Carrier for three batteries that slides into a steel bay; 8,000 a year.

Sizes: back from its front edge, x from its middle, up from the bay floor.
- Batteries: 151 x 94 mm, 65 high as they lie, 2.3 kg. Two lie lengthwise beside a 12 mm wire channel, the third across behind.
- Bay: 204.9 wide, rear wall 262.1 back. Flanges along its sides reach in to x ±89, 1.2 up; beyond x ±92.9 their threaded collars stand 2.3 up and the screw ends 2.8. A door flange reaches 5.9 under the front, 2.25 up.
- Plug: 36.5 x 48 x 16, x -75, nose 262 back, underside 12 up, screw holes 19 apart and 33 from the nose. It meets its socket 14.7 before home and must be centred by then.
- Floor pin: 4.2 mm, x -75, 236 back, with a 6.9 mm head from 6.8 up.
- Lid screws from below, into posts of the lid that stand on the deck and are up to 8 mm thick: x 0, 9 back; x ±89, 159.5 back.
- Pull strap, 1 mm thick, screwed underneath: x -64, 159.5 back.

The tray carries 3 x 2.3 = 6.9 kg beside live leads, so I mould it in ABS V0, which insulates and puts itself out. It is 203 x 262 mm with a 2 mm deck and a 12 mm rim round the batteries. Ribs 3 mm high keep them out of the wire channels.

Four runners lift the deck's underside 4.3 mm. It then clears the flanges, and strap and screw heads fit below. The runners start 8 mm back, behind the door's flange, and have ramped ends. The rear corners narrow by 3.5 mm to find the bay.

The side play of 1.9 mm is too much for a blind plug. A 4.5 mm slot in the deck therefore runs onto the 4.2 mm floor pin. Its mouth is 10 mm wide and narrows over 8 mm, so the tray is centred 262 - 8 - 236 = 18 mm before home, ahead of the plug at 14.7. The pin's head passes 0.5 mm above the deck and holds the tray down.

Two ribs and two bosses carry the plug at 12 mm.

The model, in CadQuery:

```python
"""Tray."""

import math

import cadquery as cq

M3_CLEAR = 3.4
STANDOFF_H = 12
WALL = 2
DRAFT = 0.6
CELL_L = 151
CELL_H = 94
TRAY_W, TRAY_L, TRAY_WALL, TRAY_RIM, TRAY_RIB = 203, 262, 1.4, 12, 3
RUNNER_H, RUNNER_PITCH, RUNNER_L, CHANNEL = 4.3, 54, 246, 12
LEAD_IN = 3.5
LEAD_L = 12
POST_D = 8
CROSS_Y = 159.5
LID_POSTS = [(0, 9), (-89, CROSS_Y), (89, CROSS_Y)]  # they also shut the ends of the wire channels
DECK = RUNNER_H + WALL
CELL_INSET, CELL_PLAY = TRAY_WALL + 0.1, 1.5  # batteries lie against the rim, and vary by 1
PLUG_W = 36.5
PLUG_L = 48
PLUG_H = 16
PLUG_X = -75
PLUG_HOLES = 19
PLUG_HOLE_Y = -33
PLUG_Z = STANDOFF_H + PLUG_H / 2
LOCATOR_Y = 236
LOCATOR_SLOT = 4.5
MOUTH_W = 10
MOUTH_L = 8
BOSS_D = 6.4
BOSS_H = 9
PILOT = 2.3
PILOT_L = 9.5
STRAP_X = -64
BOTH = (-1, 1)
PLUG_SCREWS = [(PLUG_X + hand * PLUG_HOLES / 2, TRAY_L + PLUG_HOLE_Y) for hand in BOTH]


def level(z, x=0, y=0):
    """A horizontal workplane at height z."""
    return cq.Workplane("XY", origin=(x, y, z))


def pilot(mouth, direction, depth=PILOT_L):
    """Drafted hole for a tapping screw."""
    return cq.Workplane(
        obj=cq.Solid.makeCone(PILOT / 2 + 0.05, PILOT / 2 - 0.05, depth, cq.Vector(*mouth), cq.Vector(*direction))
    )


def cartridge_shell(rim_h, runner_h):
    """What tray and lid share: a deck under z = 0, a rim that narrows at the rear, and ramped runners."""
    half = [(TRAY_W / 2, 0), (TRAY_W / 2, TRAY_L - LEAD_L), (TRAY_W / 2 - LEAD_IN, TRAY_L)]
    points = [*half, *[(-x, y) for x, y in reversed(half)]]
    outline = cq.Sketch().polygon([*points, points[0]]).vertices().fillet(TRAY_WALL)

    # the opening is widest at the top of the rim
    top_wall = TRAY_WALL - rim_h * math.tan(math.radians(DRAFT))
    inside = level(rim_h).polyline(points).close().offset2D(-top_wall).extrude(-rim_h, taper=DRAFT)

    runner = (
        cq.Workplane("YZ", origin=(0, TRAY_L / 2, -WALL))
        .polyline([
            (RUNNER_L / 2, 0),
            (-RUNNER_L / 2, 0),
            (LEAD_L - RUNNER_L / 2, -runner_h),
            (RUNNER_L / 2 - LEAD_L, -runner_h),
        ])
        .close()
        .extrude(WALL, both=True)
        .intersect(level(-WALL, y=TRAY_L / 2).rect(WALL, TRAY_L).extrude(-runner_h, taper=1))
    )

    shell = level(0).placeSketch(outline).extrude(rim_h, taper=DRAFT).cut(inside)
    shell = shell.union(level(0).placeSketch(outline).extrude(-WALL))
    for i in range(4):
        shell = shell.union(runner.translate(((i - 1.5) * RUNNER_PITCH, 0, 0)))
    return shell


tray = cartridge_shell(TRAY_RIM, RUNNER_H).translate((0, 0, DECK))

# low ribs keep the batteries off the wire channels
margin = CELL_INSET + CELL_PLAY + TRAY_WALL / 2
pair_end, third = CELL_L + margin, TRAY_L - CELL_H - margin
channel_x = (CHANNEL - 2 * CELL_PLAY - TRAY_WALL) / 2
side_l = TRAY_L - LEAD_L - third
tray = (
    tray.union(
        level(DECK)
        .pushPoints([(hand * channel_x, (2 * POST_D + pair_end) / 2) for hand in BOTH])
        .rect(TRAY_WALL, pair_end - 2 * POST_D)
        .extrude(TRAY_RIB)
    )
    .union(
        level(DECK)
        .pushPoints([(0, pair_end), (0, third)])
        .rect(TRAY_W - TRAY_WALL, TRAY_WALL)
        .extrude(TRAY_RIB)
    )
    .union(
        level(DECK)
        .pushPoints([(TRAY_W / 2 - LEAD_IN - x, third + side_l / 2) for x in (TRAY_WALL / 2, pair_end)])
        .rect(TRAY_WALL, side_l)
        .extrude(TRAY_RIB)
    )
)

# ribs, bosses and a gap in the rim for the plug
seat = PLUG_Z - PLUG_H / 2
tray = (
    tray.union(level(DECK).pushPoints(PLUG_SCREWS).circle(BOSS_D / 2).extrude(seat - DECK, taper=1))
    .union(level(RUNNER_H).pushPoints(PLUG_SCREWS).circle(BOSS_D / 2).extrude(-3, taper=1))
    .union(
        level(DECK, PLUG_X, TRAY_L - PLUG_L / 2)
        .pushPoints([(hand * PLUG_HOLES / 2, 0) for hand in BOTH])
        .rect(TRAY_WALL, PLUG_L - 3 * WALL)
        .extrude(seat - DECK, taper=1)
    )
)
for x, y in PLUG_SCREWS:
    tray = tray.cut(pilot((x, y, seat), (0, 0, -1)))

gap_top, gap_h = PLUG_W / 2 + 1, TRAY_RIM + 1
gap_foot = gap_top - gap_h * math.tan(math.radians(5))
tray = tray.cut(
    cq.Workplane("XZ", origin=(PLUG_X, TRAY_L, DECK))
    .polyline([(-gap_foot, 0), (gap_foot, 0), (gap_top, gap_h), (-gap_top, gap_h)])
    .close()
    .extrude(WALL)
)

# this slot finds the headed pin in the floor before the plug meets its socket
tray = tray.cut(
    level(DECK, PLUG_X, TRAY_L)
    .slot2D(2 * (TRAY_L - LOCATOR_Y + 1) + LOCATOR_SLOT, LOCATOR_SLOT, 90)
    .extrude(-WALL)
).cut(
    level(DECK, PLUG_X, TRAY_L)
    .polyline([
        (MOUTH_W / 2, 0),
        (-MOUTH_W / 2, 0),
        (-LOCATOR_SLOT / 2, -MOUTH_L),
        (LOCATOR_SLOT / 2, -MOUTH_L),
    ])
    .close()
    .extrude(-WALL)
)

# fixings of strap and lid
tray = (
    tray.union(level(DECK, STRAP_X, CROSS_Y).circle(BOSS_D / 2).extrude(BOSS_H, taper=1))
    .cut(pilot((STRAP_X, CROSS_Y, RUNNER_H), (0, 0, 1)))
    .cut(level(DECK).pushPoints(LID_POSTS).circle(M3_CLEAR / 2).extrude(-WALL))
)

result = tray
```
